A power module's circuit board stands close above a bare, earthed steel floor. This part keeps the two apart electrically. Datum: case middle (x), front face (y), floor's inner face (h); mm.

- Pins and screw heads at about 400 V reach down to h 1.8, within x −38 to 40 and y 37 to 197. The board's underside is at h 4.2.
- The board's right edge comes within 0.95 of the right wall, whose inner face is x 46.95. Cover that wall too, from y 64 to 189 and up to h 32 or more; screw fittings begin above h 36.
- Board standoffs, 5.4 diameter, must pass at x, y: 41.5, 133; −6.5, 63.5; 15, 120.5. Another at 34.5, 41 needs bare floor around it. Three more, which the sheet must clear, stand at −41.5, 139; −41.5, 194; 41.5, 194.
- A steel plate lies on the right wall ahead of y 63.
- Must stay put when the board is lowered, and not feed a flame. Air up to 70 °C.
- 100,000 a year.

With only 1.8 mm below the live pins, the insulation must be thin and without gaps. I use 0.4 mm flame-retardant polycarbonate film, which leaves 1.4 mm of air above it. It is self-adhesive, so it needs no clips and cannot lift into the pins.

One sheet covers floor and right wall. Folding it up keeps the corner closed, where two sheets would leave a seam just below the board's edge. The side rises to h 33 and runs from y 64 to 189, clear of the steel plate.

A steel-rule die cuts the outline and the holes, and the side is folded up warm. Three 6 mm holes pass the standoffs with 0.3 mm to spare all round. The front right corner is stepped away to leave bare floor round the fourth standoff.

The model, in CadQuery:

```python
"""Floor liner. The floor's inner face is z = 3, so h = z - 3; x and y are the brief's."""

import cadquery as cq

MID_Z = 22.6  # middle height of the case
CASE_W = 95.5
CASE_H = 40.8
SHEET = 0.8
BEND_R = 1
OUT_X, IN_X = CASE_W / 2, CASE_W / 2 - SHEET
BOTTOM, TOP = MID_Z - CASE_H / 2, MID_Z + CASE_H / 2
FLOOR = BOTTOM + SHEET
FILM, LINER_X, LINER_Y, LINER_HOLE = 0.4, 38.5, (36, 198), 6  # insulating liners
LINER_Z, LINER_SIDE_Y, LINER_STEP = 36, (64, 189), (45, 45)  # right side of the floor liner
STUDS = [(-29, 19.5), (34.5, 41), (-41.5, 139), (41.5, 133), (-41.5, 194), (41.5, 194), (-6.5, 63.5), (15, 120.5)]
LINER_STUDS = [STUDS[3], *STUDS[6:]]


def block(x, y, z):
    size = [abs(b - a) for a, b in (x, y, z)]
    return cq.Workplane("XY", origin=(min(x), min(y), min(z))).box(*size, centered=False)


bend = BEND_R + FILM
liner = (
    cq.Workplane("XZ", origin=(0, LINER_SIDE_Y[0], 0))
    .moveTo(0, FLOOR)
    .lineTo(IN_X - bend, FLOOR)
    .tangentArcPoint((IN_X, FLOOR + bend), relative=False)
    .lineTo(IN_X, LINER_Z)
    .lineTo(IN_X - FILM, LINER_Z)
    .lineTo(IN_X - FILM, FLOOR + bend)
    .tangentArcPoint((IN_X - bend, FLOOR + FILM), relative=False)
    .lineTo(0, FLOOR + FILM)
    .close()
    .extrude(LINER_SIDE_Y[0] - LINER_SIDE_Y[1])
)
liner = (
    liner.union(block((-LINER_X, LINER_X), LINER_Y, (FLOOR, FLOOR + FILM)))
    .union(block((0, LINER_STEP[0]), (LINER_Y[0], LINER_SIDE_Y[0]), (FLOOR, FLOOR + FILM)))
    .cut(block((STUDS[1][0] - LINER_HOLE, OUT_X), (0, LINER_STEP[1]), (0, TOP)))
)
holes = (
    cq.Workplane("XY", origin=(0, 0, FLOOR - FILM))
    .pushPoints(LINER_STUDS)
    .circle(LINER_HOLE / 2)
    .extrude(3 * FILM)
)
liner = liner.cut(holes)

result = liner
```
